Design the black paw for the left legs of a white toy dog. The same paw serves front and rear, so 200,000 are needed a year. The dog rolls on wheels; the paw is for looks, but it will be kicked and dropped.

Measure from the leg plate's outer face, forward from the hip, and up from the floor.

- Leg plate: flat, and backs the paw from 23 mm in front of the hip to 18 mm behind it. A 7.3 mm round well stands 2.6 mm out from it, 13 mm forward and 13 mm up. A 2.2 mm screw comes out of the well by 5 mm.
- Leg shell: ends below in an arc of 21 mm radius, which shrinks outward by 1 degree, about a point 2.3 mm behind the hip and 36.5 mm up.
- Floor: keep at least 2 mm clear, for carpet.
- No gap between paw and leg should catch the eye.

The colour change at the ankle makes the paw a piece of its own; painting a white leg would wear off. It is a hollow half shell in black ABS with a 1.5 mm wall, parted at its flat rim and drawn outward, so the mould needs no slide.

The top is cut to the leg's arc at 21.06 mm, which leaves a line of 0.08 mm at the plate. That face leans 0.8 degrees so that it leaves the mould, and with the leg's own lean the line widens to about 0.6 mm at the outer skin. The arc also stops the heel from being pushed up into the leg. In the other direction the paw relies on its screw.

One screw is enough for a piece that carries no weight. It bites in a 4.4 mm post with a 1.8 mm pilot, which starts where the plate's well ends and runs out to the paw's skin. The underside stays at least 3 mm above the floor.

CAD program (FreeCAD, mm):

```python
"""Left paw. The origin lies on the floor below the hip, at the leg plate's outer face; X runs rearward, Y up and Z outward."""

import math
import FreeCAD as App
import Part
from FreeCAD import Vector

THIN = 1.5  # the paw's wall
DRAFT, PIN_DRAFT = 0.7, 0.6  # ribs, posts and pockets; holes
SHELL_DRAFT = 1.2
SHORT_SCREW = 2.2  # tapping screws
PILOT = {SHORT_SCREW: 1.8}
POST = {SHORT_SCREW: 4.4}
PAW = ((-23, 11, 11, 0, 0, 2.4), (-23, 6, 16, 0, 14, 2.4), (-12, 4, 23, 0, 19, 2.5), (8, 3, 23, 0, 18, 2.4), (18, 8, 24, 0, 13, 2.5), (18, 16, 16, 0, 0, 2.5))
ANKLE, ANKLE_R = (2.3, 36.5), 21  # the arc where leg and paw meet
PAW_SCREW = (-13, 13)
PAW_SEAT = 2.6


def blend(rows, t):
    """The row at t (0 to 1) on the smooth curve that the control rows span."""
    spans = len(rows) - 3
    knots, k = [0, 0, 0, *range(spans + 1), spans, spans, spans], min(int(t * spans), spans - 1)
    points = list(rows[k:k + 4])
    for level in (1, 2, 3):
        for j in range(3, level - 1, -1):
            share = (t * spans - knots[k + j]) / (knots[k + j + 4 - level] - knots[k + j])
            points[j] = [a + (b - a) * share for a, b in zip(points[j - 1], points[j])]
    return points[3]


def read_off(curve, place):
    """The value of a curve of (place, value) at a place."""
    k = min(max(sum(a < place for a, _ in curve), 1), len(curve) - 1)
    (a, p), (b, q) = curve[k - 1], curve[k]
    return p + (q - p) * (place - a) / (b - a)


def running(steps):
    """The running total of the steps, from 0."""
    run = [0]
    for step in steps:
        run.append(run[-1] + step)
    return run


def reached(run, length):
    """How many entries of a running total lie within a length."""
    return sum(r <= length for r in run)


def stations(rows, wall=0.0, count=24):
    """Evenly spaced sections (x, y0, y1, back, crown, n) of a body, a wall inside its skin."""
    fine = [blend(rows, k / 800) for k in range(801)]
    run = running(math.hypot(b[0] - a[0], max(abs(b[i] - a[i]) for i in range(1, 5))) for a, b in zip(fine, fine[1:]))
    first, last = 1.6, run[-1] - 1.6
    chosen = [list(fine[min(reached(run, first + (last - first) * k / (count - 1) - 1e-9), 800)]) for k in range(count)]
    if not wall:
        return chosen
    x0, x1 = rows[0][0], rows[-1][0]
    for row in chosen:
        row[0] = x0 + wall + (row[0] - x0) * (x1 - x0 - 2 * wall) / (x1 - x0)
    for i, way in ((1, -1), (2, 1), (4, 1)):
        curve = []
        for a, b, c in zip([fine[0], *fine], fine, [*fine[1:], fine[-1]]):
            step = math.hypot(c[0] - a[0], c[i] - a[i])
            point = (b[0] + way * wall * (c[i] - a[i]) / step, b[i] - way * wall * (c[0] - a[0]) / step)
            if not curve or point[0] > curve[-1][0]:
                curve.append(point)
        for row in chosen:
            row[i] = read_off(curve, row[0])
    return chosen


def spline(points, start, end):
    """The cubic curve that passes the points at parameters 0, 1, 2..., with the given derivatives at its ends."""
    last = len(points) - 1
    poles = [points[0], points[0] + start * (1 / 3), *points[1:-1], points[-1] - end * (1 / 3), points[-1]]
    curve = Part.BSplineCurve()
    curve.buildFromPolesMultsKnots(poles, [4] + [1] * (last - 1) + [4], [float(k) for k in range(last + 1)], False, 3)
    for _ in range(30):  # pull the inner poles until the curve meets the points
        for k in range(1, last):
            curve.setPole(k + 2, curve.getPole(k + 2) + (points[k] - curve.value(float(k))) * 1.5)
    return curve


def section(x, y0, y1, back, crown, power, slope):
    """The outline across X at x: y0 to y1 wide at the back, which is flat, and up to crown high. It leans in from the back by slope, the draft."""
    y, half, high = (y0 + y1) / 2, (y1 - y0) / 2, crown - back
    lean = min(slope * abs(high), 0.6 * half)
    turns = [k * math.pi / 200 for k in range(201)]
    rise = [abs(math.sin(t)) ** (2 / power) if 0 < k < 200 else 0 for k, t in enumerate(turns)]
    fine = [Vector(x, y + (half - lean * r) * math.copysign(abs(math.cos(t)) ** (2 / power), math.cos(t)), back + high * r) for t, r in zip(turns, rise)]
    run = running((b - a).Length for a, b in zip(fine, fine[1:]))
    inner = []
    for k in range(1, 12):
        s = run[-1] * k / 12
        i = reached(run, s) - 1
        inner.append(fine[i] + (fine[i + 1] - fine[i]) * ((s - run[i]) / (run[i + 1] - run[i])))
    ways = [Vector(0, -lean, end * high).normalize() * (run[-1] / 12) for end in (1, -1)]
    arch = spline([fine[0], *inner, fine[-1]], *ways)
    return Part.Wire([arch.toShape(), Part.LineSegment(fine[-1], fine[0]).toShape()])


def limb(rows, wall=0.0):
    """A half body that rises along +Z from its back, smooth through the stations; a room reaches a little past the back."""
    rows = [(x, y0, y1, back - 0.5 if wall else back, crown, n) for x, y0, y1, back, crown, n in stations(rows, wall)]
    near = zip([rows[0], *rows], [*rows[1:], rows[-1]])
    steep = [min(math.hypot(1, (b[2] - a[2]) / (b[0] - a[0])), 4) for a, b in near]
    outlines = [section(*r, math.tan(math.radians(SHELL_DRAFT)) * s) for r, s in zip(rows, steep)]
    return Part.makeLoft(outlines, True, False, False, 8)


def peg(at, d, length, draft=DRAFT):
    """A round post or hole, d across at its start, that grows along +Z by the draft."""
    return Part.makeCone(d / 2, d / 2 + length * math.tan(math.radians(draft)), length, Vector(*at))


def pilot(at, screw, depth):
    return peg(at, PILOT[screw], depth, -PIN_DRAFT)


def post(at, screw, length=32):
    """A screw post, from its tip toward the wall that carries it."""
    return peg(at, POST[screw], length).cut(pilot(at, screw, length))


def ankle(margin, draft):
    return peg((*ANKLE, -1), 2 * (ANKLE_R + margin), 26, draft)


def paw_body(wall=0.0):
    return limb(PAW, wall).cut(ankle(wall + 0.05, 0.8))


def make_left_paw():
    paw = paw_body().cut(paw_body(THIN))
    return paw.fuse(post((*PAW_SCREW, PAW_SEAT), SHORT_SCREW).common(limb(PAW, THIN / 2)))


result = make_left_paw()
Part.show(result)
```
